Sets the opening pressure of a relief valve, by loading the spring that holds a needle on its seat. It is turned from outside on the test bench and must then stay put. Depths are from the cartridge's mouth.

- Cartridge: M8 x 1 internal thread, 7 mm deep.
- Needle: its 4 mm stem passes through the middle of this part, sticks out of the mouth and slides up to 0.9 mm.
- Spring: 6.5 mm outside, 4.5 mm inside, 18 mm free, 7.7 N/mm. Its far end rests at 17.75 mm and it should start at about 38 N.
- Needle seat 0.9 mm across, set to 620 bar.
- Highest load 45 N, in oil mist.
- Needed: 2,000 a year.

A threaded ring fits between stem and cartridge. It is turned from free-cutting steel 11SMnPb30 on the bar, threaded, slotted, parted off and blackened; 45 N asks nothing more of the material.

For 38 N the spring must be 5 mm shorter than free, so its near end belongs 4.7 mm inside the mouth. A ring 4.5 mm long then sits 0.2 mm below the mouth, with thread to spare for setting it deeper. One turn changes the load by 7.7 N, or about 120 bar on the 0.9 mm seat, so a few degrees are enough for fine setting.

The bore is 4.3 mm, which leaves the stem free but still carries the spring's inner edge. The end chamfers come down to 6.8 mm, just outside the spring.

Because the stem sticks out through the middle, the 1.2 mm slot is cut right across for a forked screwdriver. Thread lock holds the setting.

The model, in CadQuery:

```python
"""Adjuster. z = 0 is its slotted outer end, 0.2 mm inside the cartridge's mouth; z runs inward, toward the spring."""

import cadquery as cq

STEM_D = 4
ADJUSTER_L = 4.5
ADJUSTER_BORE = STEM_D + 0.3
ADJUSTER_SLOT = (1.2, 1)
ADJUSTER = [(6.8, 0), (8, 0.6), (8, ADJUSTER_L - 0.6), (6.8, ADJUSTER_L)]

outline = ADJUSTER + [(ADJUSTER_BORE, ADJUSTER_L), (ADJUSTER_BORE, 0)]

result = (
    cq.Workplane("XZ")
    .polyline([(d / 2, z) for d, z in outline])
    .close()
    .revolve(360, (0, 0, 0), (0, 1, 0))
    .cut(cq.Workplane("XY").box(10, *ADJUSTER_SLOT, centered=(True, True, False)))  # for a forked screwdriver
)
```
